The socket holds one end of a 1.9 kg high-voltage fuse on a removable plug and passes 200 A from the fuse's pin, 14.3 mm across and 25.5 mm long, to a ring of sixteen spring fingers. From the inner end of the plug's cast insulation, the fingers' crest touches 11.5 mm towards the fuse and is 58.6 mm across when free; the socket must pass a 60 mm bore to get there, and the plug may overrun by 1 mm. On the other side it is anchored in the insulation, where earthed metal begins at 46 mm and at least 20 mm must stay between; a jammed fuse can load it with 2,224 N, the fuse is changed with a hand key, and 1,500 are needed a year.

Most of the work is turning, drilling and tapping, so I use free-cutting brass and silver plate it for the sliding contact.

The contact land is 59 mm across, which springs each finger 0.2 mm and still clears the 60 mm bore. It is 15 mm long, so the crest stays on it through the overrun. A cone down to 57 mm leads it under the fingers.

The pin's bore is 14.5 mm across and 25 mm deep. The pin bottoms first and holds the fuse's end cap 0.5 mm off the face. Two 1/4-20 screws, 90 degrees apart, press the pin against the opposite wall. They lie on the fuse's side of the contact land, where the socket is narrower than the fingers' crest, so their holes can't catch the fingers.

The tail narrows to 36 mm and swells to 44 mm. That step has 503 mm², so 2,224 N loads the insulation at 4.4 MPa. The tail's end is rounded to 9 mm against the field and stops 23 mm from earthed metal.

CAD program (CadQuery, mm):

```python
"""Fuse socket."""

import cadquery as cq

fuse_r = 28.5
contact_r, holder_length, holder_depth, set_screw_at = 29.5, 28, 25, -21
set_screw_d = 6.35


def outline(points):
    """A sketch through (u, v), or (u, v, radius) where the corner is round."""
    corners = [p[:2] for p in points]
    sketch = cq.Sketch().polygon([*corners, corners[0]])
    for u, v, radius in (p for p in points if len(p) == 3):
        sketch = sketch.reset().vertices(cq.selectors.NearestToPointSelector((u, v, 0))).fillet(radius)
    return sketch.reset()


def turned(profile):
    """A profile of (length, radius), revolved about the x axis."""
    return cq.Workplane("XY").placeSketch(outline(profile)).revolve(360, (0, 0, 0), (1, 0, 0))


holder_anchor = [(0, 18), (4, 18, 2), (10, 22, 6), (23, 22, 9)]
holder_outside = [(-holder_length, fuse_r, 1), (-20, fuse_r), (-15, contact_r), (0, contact_r), *holder_anchor]
holder_bore_r = 7.25
holder_inside = [(-holder_length, holder_bore_r + 0.5), (-holder_length + 0.5, holder_bore_r), (holder_depth - holder_length, holder_bore_r)]
set_screw_turns = (45, -45)


def make_fuse_socket():
    socket = turned([*holder_outside, (holder_anchor[-1][0], 0), (holder_depth - holder_length, 0), *holder_inside[::-1]])
    set_screw = cq.Workplane("XY").center(set_screw_at, 0).circle(set_screw_d / 2).extrude(contact_r)
    for turn in set_screw_turns:
        socket = socket.cut(set_screw.rotate((0, 0, 0), (1, 0, 0), turn))
    return socket


result = make_fuse_socket()
```
